This rod carries the push of a small air cylinder to the tool, and 50,000 are needed a year. From the front face of the piston stack, the tool seats 33 mm forward, held by an M5 screw that enters 6.3 mm; a bearing of 10.05 mm bore ends at 27.5 mm when the rod is retracted, and holds a seal whose lip is 9.5 mm across when free and must slide on over the rod's end. Behind that face lie a 2 mm retainer with a 6.1 mm hole and a piston with a 6 mm hole, ending 12.5 mm back in a pocket 10 mm wide and 0.4 mm deep, with a 0.8 mm, 45° countersink; the joint must be airtight and stand 1300 N when the load stops.

Stainless 304 needs no plating to stay smooth under the seal, and is ductile enough to stake. The rod is turned, then ground to 10 mm.

A pocket only 0.4 mm deep leaves no room for a nut. So a 6.03 mm spigot is pressed through the piston, which seals the joint, and its end is staked into the countersink as a 7.6 mm head, flush with the pocket's rim. The head bears on 17.1 mm², so 1300 N gives 76 MPa; the spigot itself sees 46 MPa.

The front end is tapped M5, with 7 mm of full thread. Two flats, 8 mm across, take a spanner while the tool is tightened. They run out 5.3 mm from the end, 0.2 mm short of the bearing when retracted. A 30° lead-in starts at 8.15 mm, well inside the seal's free lip, so the lip rides up the end without being cut. It must then cross the flats and climb their 45° run-outs, where sharp edges could nick it: so these edges have a 0.2 mm radius, and are polished after grinding, before the seal goes on. The top of the lead-in and the foot of each run-out are rounded too, so that the radius runs on round the flat without a break.

The model, in FreeCAD:

```python
"""Rod. Tapped in front, with spanner flats. Its spigot, pressed into the piston and staked, seals that bore and clamps the retainer.

Drawn as staked. z runs along the rod from front to rear, and the front face of the piston stack lies at z = 28.5.
"""

import FreeCAD as App
import Part
from FreeCAD import Vector
from math import radians, sin, tan

EDGE = 0.3  # chamfer on mouths and ends
FINE_EDGE = 0.15  # the same on narrow lands and small pieces
PRESS = 0.03  # interference of the press fits
DRILL_POINT = 140
RAMP_ANGLE = 30
RAMP = tan(radians(RAMP_ANGLE))
M5 = 5
M5_CORE = 4.2
LENGTH = 46.5  # of the cylinder's body, whose front face is z = 0
FLOOR_Z = LENGTH - 4  # floor of the body's blind bore, where the piston stack rests when retracted
PISTON_L = 14  # with retainer and bumper
RETAINER_Z = FLOOR_Z - PISTON_L
POCKET_Z = FLOOR_Z - 1.5
ROD_D = 10
ROD_Z = -4.5
ROD_LEAD = 1.6
FLATS, FLATS_L, FLAT_LEAD = 8, 4.2, 0.8
FLATS_EDGE_R = 0.2  # the seal's lip crosses these edges: polish them after grinding
LEAD_R, RUN_OUT_R = 1, 0.5  # top of the lead-in and foot of the run-outs, rounded so that the flats' edges run on smoothly
ROD_THREAD, ROD_DRILLED = 7.6, 10  # M5 x 0.8, ISO 261, 7 of full thread
SPIGOT_D, SPIGOT_Z = 6, RETAINER_Z
RIVET_D, RIVET_H = 7.6, 0.4  # staked end
RIVET_CONE = (RIVET_D - SPIGOT_D) / 2


def outline(*corners):
    """Flat face through the corners; a number after the point rounds that corner."""
    edges, ends = [], []
    for i, (corner, *rounding) in enumerate(corners):
        if not rounding:
            ends += [corner, corner]
            continue
        radius = rounding[0]
        back = (corners[i - 1][0] - corner).normalize()
        onward = (corners[(i + 1) % len(corners)][0] - corner).normalize()
        inward = (back + onward).normalize()
        half = back.getAngle(onward) / 2
        reach = radius / tan(half)
        start, end = corner + back * reach, corner + onward * reach
        middle = corner + inward * (radius / sin(half) - radius)
        edges.append(Part.Arc(start, middle, end).toShape())
        ends += [start, end]
    edges += [Part.makeLine(a, b) for a, b in zip(ends[1::2], ends[2::2] + ends[:1])]
    return Part.Face(Part.Wire(Part.sortEdges(edges)[0]))


def half_section(*points):
    """Half of a round piece's section, through (diameter, z) points; a third number rounds that corner."""
    return outline(*[(Vector(d / 2, 0, z), *radius) for d, z, *radius in points])


def point_length(d):
    return d / 2 / tan(radians(DRILL_POINT / 2))


def rod_blank_end():
    """Where the spigot ends before it is staked: it holds the volume of the head."""
    cone = RIVET_CONE * (RIVET_D**2 + RIVET_D * SPIGOT_D + SPIGOT_D**2) / 3
    return round(POCKET_Z - RIVET_CONE + (cone + RIVET_H * RIVET_D**2) / SPIGOT_D**2, 1)


staked = True

stub = SPIGOT_D + PRESS
if staked:
    head = [(stub, POCKET_Z - RIVET_CONE), (SPIGOT_D, POCKET_Z - RIVET_CONE), (RIVET_D, POCKET_Z),
            (RIVET_D, POCKET_Z + RIVET_H), (0, POCKET_Z + RIVET_H)]
else:
    head = [(stub, rod_blank_end() - EDGE), (stub - 2 * EDGE, rod_blank_end()), (0, rod_blank_end())]

rod = half_section(
    # outside, from front to rear
    (ROD_D - 2 * ROD_LEAD * RAMP, ROD_Z),
    (ROD_D, ROD_Z + ROD_LEAD, LEAD_R),
    (ROD_D, SPIGOT_Z - FINE_EDGE),
    (ROD_D - 2 * FINE_EDGE, SPIGOT_Z),
    (stub, SPIGOT_Z),
    *head,
    # tapped hole, from the drill's point to the mouth
    (0, ROD_Z + ROD_DRILLED + point_length(M5_CORE)),
    (M5_CORE, ROD_Z + ROD_DRILLED),
    (M5_CORE, ROD_Z + ROD_THREAD),
    (M5, ROD_Z + ROD_THREAD),
    (M5, ROD_Z + EDGE),
    (M5 + 2 * EDGE, ROD_Z),
).revolve(Vector(0, 0, 0), Vector(0, 0, 1), 360)

flat = outline(
    (Vector(-ROD_D, FLATS / 2 - FLAT_LEAD * RAMP, ROD_Z),),
    (Vector(-ROD_D, FLATS / 2, ROD_Z + FLAT_LEAD),),
    (Vector(-ROD_D, FLATS / 2, ROD_Z + FLATS_L), RUN_OUT_R),
    (Vector(-ROD_D, ROD_D, ROD_Z + FLATS_L + ROD_D - FLATS / 2),),
    (Vector(-ROD_D, ROD_D, ROD_Z),),
).extrude(Vector(2 * ROD_D, 0, 0))
rod = rod.cut(flat).cut(flat.rotated(Vector(0, 0, 0), Vector(0, 0, 1), 180))

crests = [Part.Vertex(Vector(0, way * ROD_D / 2, ROD_Z + FLATS_L + (ROD_D - FLATS) / 2)) for way in (-1, 1)]  # where the run-outs end
crest_edges = [min(rod.Edges, key=lambda e: e.distToShape(crest)[0]) for crest in crests]
rod = rod.makeFillet(FLATS_EDGE_R, crest_edges)  # follows the smooth edge down both sides of each flat

result = rod
Part.show(result)
```
